Under the drone's dome, six posts stand on the round upper deck, each held at its foot by a single screw. I need one piece that ties their tops together so they can't turn or lean when the dome is fitted or knocked.

Measure from the hub's axis and the deck's top. The post tops are 23.8 mm up, 60° apart, each with an M3 thread at radius 86.5 mm, in line with its foot screw. Each top runs from radius 82.5 to 92 mm. The dome's inside is at radius 92.1 mm at that height. Lamp leads rise past on the inside, out to radius 78.6 mm, and the servo regulator's supply lead drops past there, out to radius 78.9 mm. Live speed-controller boards reach radius 82 mm, with their top faces 20.7 mm above the deck. A satellite antenna sits in the middle, higher up. It's dry in there but warm. We need 150 a year.

The piece passes about 3 mm above live circuit boards and close to an antenna, so I want an insulator. Phenolic laminate is stiff enough and can't short a board if something works loose. It is routed from 1.5 mm sheet.

The shape is a plain flat ring. Its outside radius of 91.5 mm leaves about 0.6 mm to the dome. The inside radius of 80 mm leaves 1.4 mm to the lamp leads and 1.1 mm to the regulator's lead. That gives a band 11.5 mm wide, which covers nearly all of each post's top, so a tightened screw clamps the post flat against it.

Six 3.2 mm holes sit at radius 86.5 mm. With all six posts screwed to one ring, none can lean on its own. The ring doesn't lock them against turning, though: a post's top screw is in line with its foot screw, so only friction at its two clamped ends stops it turning about them. Tightened to 0.6 N m, an M3 screw pulls with about 1,000 N. At a friction of 0.15 and a mean radius of 2.2 mm, each end then holds 0.33 N m. Together they take about 110 N sideways on the post's outer face, 6 mm from the screws' axis. That is ample for fitting the dome by hand, and a knock is shared among six posts. A slack screw loses that grip, so all twelve get threadlocker and 0.6 N m.

The model, in OpenSCAD:

```openscad
// Top ring. Z = 0 is its underside, which lies on the post tops, 23.8 mm above the deck's top.

$fn = 96;

m3_clear = 3.2;
posts = 6;
post_r = 86.5;
ring_r = [80, 91.5];
ring_t = 1.5;

linear_extrude(ring_t)
    difference() {
        circle(ring_r[1], $fn = 360);
        circle(ring_r[0], $fn = 360);
        for (k = [0 : posts - 1])
            rotate(-90 + k * 360 / posts)
                translate([post_r, 0])
                    circle(d = m3_clear);
    }
```
